Water for a robot vacuum's mop sits in a flat tank that the user pulls off downward, without tools.
Origin on the floor under the centre of the body's rear arc, rear +y, in mm.
- Capacity 0.2 litre.
- Chassis pocket, open below: x ±115, y 18.3 to 98.7, rear corners cut from (±115, 74) to (±92, 98.7), roof z 24. Slots from x ±105.6 to ±109.1, y 45.5 to 56.5, lead to a ledge at z 26.5, beyond their outer edges, for holding the tank.
- Lid: ABS, 2 thick, joined watertight for life on a rim at z 21.8.
- Mop plate: lies against the tank's underside at z 4.8. Its two snap arms, at (±109, 67), need ledges at z 17.
- Pumped water drips from the pocket's roof at (−56, 28) and must reach the plate without mixing with the tank's.
- Fingers reach in from below at x ±105 to ±124, y 28 to 46.
- 100,000 a year.

The height is fixed between the mop plate and the lid, so capacity comes from area. With 2 mm walls the inside is about 206 x 75 x 15 mm, less the cut corners, which gives 0.22 litre.

I mould it in ABS, the same as the lid, so the two can be welded round the rim and need no seal. The top of the chimney is welded to the lid as well, round the lid's hole for the drip; otherwise the tank would leak into it.

Two snap arms hold the tank. They are 2.2 mm thick and about 20 mm long, and their 0.8 mm barbs strain them by 1.5 x 2.2 x 0.8 / 20² = 0.7%, which ABS stands many times. The barbs have sloping backs, so a pull on the two finger grips frees them.

A chimney with a 4.2 mm bore runs from floor to rim under the drip point. The pumped water falls through it to the mop plate, while the tank stays closed. Outside the side walls, two lugs give the mop plate's arms their ledges.

The model, in build123d:

```python
"""Tank."""

from math import copysign, radians, tan
from build123d import *

CUT = Mode.SUBTRACT
TOOL = Mode.PRIVATE
SIDES = (1, -1)  # left, right
DRAFT = 1
RIB_DRAFT = 0.6
ROOT_R, BOSS_R = 1, 0.6  # inside corners between walls, and at the roots of bosses
SHUT_OFF = 3
CATCH_W, CATCH_T, BARB, HOLD = 10, 1.4, 0.8, 55  # HOLD: the angle of a barb's back, so that a pull of 12 to 25 N frees each catch
WIDTH = 325
STEP_TOP = 26.5
DRIP_AT = (-56, 28)
MOP_Z = 2.8
MOP_PLATE_T = 2
TANK_HALF, TANK_Y, TANK_Z, TANK_WALL = 105, (19, 98), (MOP_Z + MOP_PLATE_T, 21.8), 2
TANK_CATCH_X, TANK_CATCH_Y, TANK_CATCH_T, MOP_CATCH_Y, MOP_CATCH_Z = 109, 51, 2.2, 67, 17
GRIP_X = 119
GRIP_Y = (29, 45)


def lean(height, draft=DRAFT):
    return height * tan(radians(draft))


ALONG = Plane(origin=(0, 0, 0), x_dir=(1, 0, 0), z_dir=(0, -1, 0))


def rect(x0, x1, y0, y1, r=0):
    with BuildSketch() as s:
        with Locations(((x0 + x1) / 2, (y0 + y1) / 2)):
            RectangleRounded(abs(x1 - x0), abs(y1 - y0), r) if r else Rectangle(abs(x1 - x0), abs(y1 - y0))
    return s.sketch


def discs(d, *centres):
    with BuildSketch() as s:
        with Locations(*(centres or [(0, 0)])):
            Circle(d / 2)
    return s.sketch


def rounded(sketch, *corners):
    """The sketch with its corners at (x, y) rounded to r."""
    face = sketch.face()
    for x, y, r in corners:
        face = face.fillet_2d(r, [face.vertices().sort_by_distance((x, y, 0))[0]])
    return Sketch([face])


def outline(*points):
    """A polygon; a third number rounds that corner."""
    if sum(a[0] * b[1] - a[1] * b[0] for a, b in zip(points, points[1:] + points[:1])) < 0:
        points = points[::-1]
    with BuildSketch() as s:
        Polygon(*[p[:2] for p in points], align=None)
    return rounded(s.sketch, *[p for p in points if len(p) > 2])


def mirrored(*points):
    """A polygon from its left half."""
    return outline(*points, *[(-p[0], *p[1:]) for p in points[::-1]])


def drafted(sketch, start, end, draft=DRAFT, on=Plane.XY, mode=Mode.ADD):
    """Extrudes the sketch from one level to another; it narrows by the draft on the way."""
    way = on.z_dir * (1 if end > start else -1)
    faces = [f if f.normal_at().dot(way) > 0 else -f for f in (on.offset(start) * sketch).faces()]
    return extrude(faces, abs(end - start), dir=way, taper=draft, mode=mode)


def straight(sketch, start, end, on=Plane.XY, mode=Mode.ADD):
    return drafted(sketch, start, end, 0, on, mode)


def edges_at(edges, level, on=Plane.XY):
    return [edge for edge in edges if all(abs(on.to_local_coords(edge @ t).Z - level) < 1e-4 for t in (0, 0.4, 1))]


def walled(sketch, start, end, angle=DRAFT, on=Plane.XY):
    """As drafted, with mitred corners that a fillet can follow."""
    foot = Plane(on.offset(start).origin, z_dir=on.z_dir * copysign(1, end - start))
    with BuildPart() as p:
        straight(sketch, start, end, on)
        draft([face for face in p.faces() if abs(face.normal_at().dot(on.z_dir)) < 0.5], foot, angle)
    return p.part


def tub(sketch, mouth, floor, draft=DRAFT, on=Plane.XY, r=ROOT_R, mode=CUT):
    """A drafted room, or as a solid its outside, with the floor rounded into the walls."""
    with BuildPart() as p:
        add(walled(sketch, mouth, floor, draft, on))
        fillet(edges_at(p.edges(), floor, on), r)
    return add(p.part, mode=mode)


def rooted(sketch, floor, tip, draft=DRAFT, on=Plane.XY, r=ROOT_R):
    """Drafted walls or posts, rounded into the floor that they stand on."""
    ground = straight(rect(-WIDTH, WIDTH, -WIDTH, WIDTH), floor, floor - copysign(r, tip - floor), on, TOOL)
    with BuildPart() as p:
        add([ground, *[walled(Sketch([face]), floor, tip, draft, on) for face in sketch.faces()]])
        fillet([edge for edge in edges_at(p.edges(), floor, on) if edge.length < 1.9 * WIDTH], r)
        add(ground, mode=CUT)
    return add(p.part)


def catch_width(root, foot, tip):
    """A snap arm tapers in width from its root."""
    half = CATCH_W / 2 + lean(root - foot, SHUT_OFF)
    return drafted(rect(-6, 6, -half, half), foot, tip, SHUT_OFF, mode=TOOL)


def catch(root, hook, place, thick=CATCH_T, hold=HOLD):
    """A snap arm whose face is on the local y axis, with its barb toward +x and a 25 degree lead-in."""
    slant, crest = lean(hook - root, RIB_DRAFT), hook + lean(BARB, 90 - hold)
    arm = outline((-thick - slant, root), (-slant, root), (0, hook), (BARB, crest), (BARB, crest + 0.3), (-0.1, crest + 2.3), (0.2 - thick, crest + 2.3))
    add(place * (straight(arm, -CATCH_W, CATCH_W, ALONG, TOOL) & catch_width(root, root, hook + 4)))


def tank_plan(inset, half=TANK_HALF):
    y0, y1 = TANK_Y
    return mirrored((half - inset, y0 + inset, 5 - inset), (half - inset, 73.6 + TANK_HALF + 9 - half - inset / 2, 8 - inset), (91.6 - inset / 2, y1 - inset, 8 - inset))


TANK_ARMS = [(TANK_Z[0] + TANK_WALL - 0.5, STEP_TOP + 0.1, Pos(s * TANK_CATCH_X, TANK_CATCH_Y) * Rot(Z=90 - s * 90)) for s in SIDES]

low, high = TANK_Z
floor = low + TANK_WALL
with BuildPart() as p:
    drafted(tank_plan(0), low, high)
    for s, arm in zip(SIDES, TANK_ARMS):  # flanges with the tank's own catches, and the lugs for the mop's
        straight(outline((s * (TANK_HALF - 2), TANK_CATCH_Y - 6), (s * (TANK_CATCH_X - 0.3), TANK_CATCH_Y - 6), (s * (TANK_CATCH_X - 0.3), TANK_CATCH_Y + 6), (s * (TANK_CATCH_X + 4), TANK_CATCH_Y + 8),
                         (s * (TANK_CATCH_X + 4), MOP_CATCH_Y + 8), (s * (TANK_HALF - 2), MOP_CATCH_Y + 8)) - rect(s * (TANK_CATCH_X - 2.7), s * (TANK_CATCH_X + 0.1), MOP_CATCH_Y - 5.5, MOP_CATCH_Y + 5.5), low, floor)
        straight(rect(s * (TANK_HALF - 4), s * GRIP_X, *GRIP_Y, 3), low, floor)  # finger grip
        catch(*arm, TANK_CATCH_T)
        drafted(rect(s * (TANK_CATCH_X + 0.1), s * (TANK_CATCH_X + 2.2), MOP_CATCH_Y - 4, MOP_CATCH_Y + 4), floor, MOP_CATCH_Z - 0.1, RIB_DRAFT)
    tub(tank_plan(TANK_WALL + 0.1), high, floor, RIB_DRAFT)
    rooted(discs(7.6, DRIP_AT), floor, high, r=BOSS_R)  # the pump's water falls through this chimney
    drafted(discs(4.2, DRIP_AT), low, high, mode=CUT)

result = p.part
```
